A cover for the left half of a robot's elbow: it hides the pivot and closes the elbow's back. Datum: the elbow axis and the arm's middle; angles run upward from level behind.

- Arm plate: outer face 62 mm from the middle, with M3 threads on a 68 mm circle at 30, 150 and 270°. The pivot's screw heads stand out to 67.2 mm.
- Cap: a disc 152 mm across, its back 73 mm from the middle. Its three magnets, 5 mm across, hold on the M3 heads at 67 mm.
- Arm cover: it meets this part from 22 to 141°, at 88.4 mm radius beyond 52.6 mm from the middle and at 84.4 nearer in. Its tongue, 2 mm thick, lies on the arm plate; the tongue's M3 heads stand out to 67 mm.
- Moving elbow: 56 mm radius, up to 51 mm from the middle. Toward the forearm it reaches 102 mm from the axis, where it is 84 mm high, and it swings with the forearm from 135° to 270°, straight down.
- Back: closed from -52 to 22°, up to the right half at the middle.

White, indoors, light knocks. 100 a year.

The part is a shallow cup with a piece of drum on its back, hollow and open above, so I print it in resin and paint it. At 100 a year a mould for such an undercut shape doesn't pay.

The cup has a radius of 88 mm and the heel behind it 84, each 0.4 mm short of the arm cover. Both walls are 2.5 mm thick. The heel stops 0.2 mm from the middle, so the two halves don't press on each other, and it clears the round of the moving elbow by 25 mm. With the forearm straight down, though, only 2.9 mm are left at the heel's lower edge. Nothing touches, but the gap closes as the arm straightens and can pinch a finger, so the robot's manual must warn of it. From 22 to 141° the rim is cut back to 65 mm from the middle, where plate and tongue come in. The cut ends where the arm cover does: carried on to 150°, it would leave a notch of 12 x 14 mm open in front.

The outer face has a recess of 152.5 mm, 2 mm deep, that centres the cap. Three 10 mm bosses stand on the arm plate. Each keeps 2 mm under its M3 head, which brings the heads to 67 mm for the magnets. Four 46 mm windows save resin, and the cap hides them.

CAD program (CadQuery, mm):

```python
"""Left elbow cup."""

import math
import cadquery as cq

WALL = 2  # of the step between cup and heel; their own walls are 0.5 thicker
ELBOW_R, ELBOW_WIDE, ELBOW_SLOT, DISC_D, HEEL, HEEL_R = 88, 150, 53, 152, (-52, 22), 84
ARM_PLATE_Y = (54, 62)
CUP_SCREWS = 68
CLEAR, CAP_HEAD = 3.4, 5.5  # M3


def polar(r, degrees):
    return r * math.cos(math.radians(degrees)), r * math.sin(math.radians(degrees))


def side(level):
    """A workplane facing left (-Y), at a distance from the middle of the elbow."""
    return cq.Workplane("XZ", origin=(0, -level, 0))


def sector(r, start, end, low, high):
    return (
        side(low)
        .moveTo(0, 0)
        .lineTo(*polar(r, start))
        .threePointArc(polar(r, (start + end) / 2), polar(r, end))
        .close()
        .extrude(high - low)
    )


def make_elbow_cup():
    """The cheek of the elbow, with half of its heel, which lies a step below the rim."""
    face = ELBOW_WIDE / 2
    cup = (
        side(ELBOW_SLOT).circle(ELBOW_R).extrude(face - ELBOW_SLOT)
        .faces("<Y").edges().fillet(4)
        .cut(side(ELBOW_SLOT).circle(ELBOW_R - WALL - 0.5).extrude(face - 5 - ELBOW_SLOT))
        .union(sector(HEEL_R, *HEEL, 0.2, ELBOW_SLOT))
        .union(sector(ELBOW_R - 1, *HEEL, ELBOW_SLOT, ELBOW_SLOT + WALL))
        .cut(side(0).circle(HEEL_R - WALL - 0.5).extrude(ELBOW_SLOT + WALL))
        .cut(sector(120, HEEL[1], 141, 0, ARM_PLATE_Y[1] + 3))  # ends where the arm cover does
    )
    # the disc hides these windows
    cup = (
        cup.copyWorkplane(side(face)).pushPoints([(0, 0)]).hole(DISC_D + 0.5, 2)
        .copyWorkplane(side(face)).pushPoints([(0, 0)]).hole(46, 6)
        .copyWorkplane(side(face)).polarArray((DISC_D - 52) / 2, 90, 360, 3).hole(46, 6)
    )
    bosses = (
        side(ARM_PLATE_Y[1])
        .polarArray(CUP_SCREWS / 2, 30, 360, 3)
        .circle(5)
        .extrude(face - 4 - ARM_PLATE_Y[1])
    )
    return (
        cup.union(bosses)
        .copyWorkplane(side(face - 2))
        .polarArray(CUP_SCREWS / 2, 30, 360, 3)
        .cboreHole(CLEAR, CAP_HEAD + 0.5, 9, 11)
    )


result = make_elbow_cup()
```
